Each clamping link of a sheet folding machine is in two halves, and this part sets the distance between them, so that the user can trim the grip in steps of about 0.25 mm at the jaw, where movement is 1.87 times greater. Measured from the lower half's top face, there is a hole 18 mm deep below, free to be tapped up to M10 and locked by a side screw, and above it a T-slot with a mouth 7.9 mm wide from 8.8 to 11.8 mm, then a pocket 11.4 mm wide up to its roof at 15.2 mm. It pushes with up to 2.5 kN, pulls lightly on opening, is turned by a spanner from the side, and is needed 16,000 times a year for outdoor use.

The stud must turn in the slot, push on its roof and pull on its lips, so it ends in a round head 11 mm across and 3 mm thick on a 7.5 mm neck. The neck carries 2,500 / 44 = 57 MPa.

An M10 thread with 0.75 mm pitch gives 0.125 mm for each flat of the hexagon, or 0.23 mm at the jaw. The usual 1.5 mm pitch would give 0.47 mm, which is too coarse. The thread is 18 mm long and starts with 14.5 mm in the hole, so it can go in or out from there.

The hexagon, 13 mm across flats and 5 mm high, fits in the gap under the slot with 0.3 mm to spare above it.

At 16,000 a year, heading from wire wastes little steel, and the thread is rolled. The neck lies between two larger diameters, so it is turned afterwards. 23MnB4 is then hardened to class 10.9, which keeps the flats and the thread whole under repeated setting, and zinc-plated.

The model, in OpenSCAD:

```openscad
// Link stud. It sets the grip at its link, 1.4 mm at the jaw a turn; a brass-tipped set screw in the side of the link's lower half locks its thread.
// z = 0 is the hexagon's underside, which starts 3.5 mm above the lower half's top face; z points up to the T-slot.

$fn = 96;
eps = 0.01;

M10 = 10;
STUD_D = M10;
STUD_THREAD = 18;
STUD_FLATS = 13;
STUD_HEX = 5;
STUD_CHAMFER = 0.8;
STUD_NECK_D = 7.5;
STUD_NECK = 3.7;
STUD_HEAD_D = 11;
STUD_HEAD = 3;
STUD_HEIGHT = STUD_HEX + STUD_NECK + STUD_HEAD;

module stud() {
    cylinder(h = STUD_HEX, r = STUD_FLATS / 2 / cos(30), $fn = 6);

    // thread, neck and head, turned in one profile
    rotate_extrude()
        polygon([
            [0, -STUD_THREAD],
            [STUD_D / 2 - STUD_CHAMFER, -STUD_THREAD],
            [STUD_D / 2, -STUD_THREAD + STUD_CHAMFER],
            [STUD_D / 2, eps],
            [STUD_NECK_D / 2, eps],
            [STUD_NECK_D / 2, STUD_HEIGHT - STUD_HEAD],
            [STUD_HEAD_D / 2, STUD_HEIGHT - STUD_HEAD],
            [STUD_HEAD_D / 2, STUD_HEIGHT],
            [0, STUD_HEIGHT]
        ]);
}

stud();
```
